A bought miniature motor needs a pinion on its shaft to drive the first wheel of a servo.

- Shaft: 1.0 mm, stepped down by a 45-degree cone to an end with a straight knurl, 0.85 mm over the ribs and 1.45 mm long with the cone. The pinion stops on the cone, with its lower end 0.05 mm below the edge of the step. Heights are from that edge.
- Torque 3.0 mN m at stall, either way; up to 17,500 rpm.
- Wheel: 51 teeth of acetal, module 0.2, shift -0.45, 6.0 mm away, from 0.35 to 1.45 mm above the step. Reduction 51:9.
- Surroundings: a bore of 3.2 mm, closed 1.65 mm above the step.
- No glue near the motor's bearing.
- The maker's hobs start at module 0.3 and its reamers at 2 mm.
- 100,000 a year.

The pinion is pressed on. Its 0.8 mm bore is 0.05 mm smaller than the knurl, whose ribs cut their own grooves and carry the torque without glue. A hard pinion could crack, with only 0.31 mm between bore and tooth root. So it is stainless 316, which leaves the sintering furnace soft and ductile, and it gets no hardening. Against acetal at 3.3 N (3.0 mN m over 0.9 mm) soft teeth are enough.

Module 0.2 and the small bore are out of reach of the hobs and reamers, so both are metal injection moulded.

Nine hobbed teeth would need +0.47 profile shift against undercut. These are moulded, and +0.45 is enough: the wheel's tips dip below the base circle between the teeth, but touch the flanks no deeper than that circle, where the involute begins. The tips are cut back a little to keep a land, which gives 2.34 mm across and 0.43 mm of clearance in the 3.2 mm bore. The length of 1.5 mm uses the whole knurl and covers the wheel. A 0.15 mm lead-in starts the press straight and seats on the step's cone.

CAD program (build123d, mm):

```python
"""Motor pinion."""

import math
from collections import namedtuple
from build123d import *

Mesh = namedtuple("Mesh", "module pinion wheel shift tip_cut root_cut face backlash")
MESH_1 = Mesh(0.2, 9, 51, 0.45, 0.1, 0.15, 1.1, 0.04)
PRESSURE_ANGLE, DEDENDUM, ROOT_ARC_H = 20, 1.25, 0.57  # the last two in modules
FINE_LEAD_IN = 0.15
MOTOR_PINION_L = 1.5
PINION_BORE = 0.8


def level(z):
    return Plane.XY.offset(z)


def pinion_of(mesh):
    """Module, teeth, profile shift, addendum and dedendum in modules, and what is taken off each tooth's thickness."""
    return mesh.module, mesh.pinion, mesh.shift, 1 - mesh.tip_cut, DEDENDUM + mesh.root_cut, 0


def teeth(z, module, count, shift, addendum, dedendum, backlash, phase=0.0):
    """The outline of an involute gear with fully rounded roots; its first tooth stands phase pitches from +X."""
    alpha = math.radians(PRESSURE_ANGLE)
    pitch_r = module * count / 2
    base_r, tip_r, root_r = pitch_r * math.cos(alpha), pitch_r + module * (shift + addendum), pitch_r + module * (shift - dedendum)
    thickness = module * (math.pi / 2 + 2 * shift * math.tan(alpha)) - backlash

    def half_angle(r):
        pressure = math.acos(min(base_r / r, 1))
        return thickness / 2 / pitch_r + math.tan(alpha) - alpha - math.tan(pressure) + pressure

    def point(r, a):
        return r * math.cos(a), r * math.sin(a)

    start_r = max(base_r, root_r + ROOT_ARC_H * module)
    radii = [start_r + (tip_r - start_r) * share for share in (0, 0.15, 0.4, 0.7, 1)]
    step = 2 * math.pi / count
    foot = half_angle(start_r)
    with BuildLine() as tooth:
        for side in (-1, 1):
            Spline([point(r, side * half_angle(r)) for r in radii])
        ThreePointArc([point(tip_r, side * half_angle(tip_r)) for side in (-1, 0, 1)])
        ThreePointArc(point(start_r, foot), point(root_r, step / 2), point(start_r, step - foot))
    with BuildSketch(level(z)) as sketch:
        make_face([edge.rotate(Axis.Z, 360 * (k + phase) / count) for k in range(count) for edge in tooth.edges()])
    return sketch.sketch


def turned(*points):
    """Half the section of a turned piece, from (diameter, z) pairs."""
    with BuildSketch(Plane.XZ) as sketch:
        with BuildLine():
            Polyline([(d / 2, z) for d, z in points], close=True)
        make_face()
    return sketch.sketch


def gear_bore(diameter, length, lead_in):
    """A moulded bore with a lead-in at its lower end, where the pin or shaft enters."""
    with BuildPart() as bore:
        revolve(turned((0, 0), (diameter + 2 * lead_in, 0), (diameter, lead_in), (diameter, length), (0, length)), Axis.Z)
    return bore.part


with BuildPart() as pinion:
    extrude(teeth(0, *pinion_of(MESH_1)), MOTOR_PINION_L)
    add(gear_bore(PINION_BORE, MOTOR_PINION_L, FINE_LEAD_IN), mode=Mode.SUBTRACT)

result = pinion.part
```
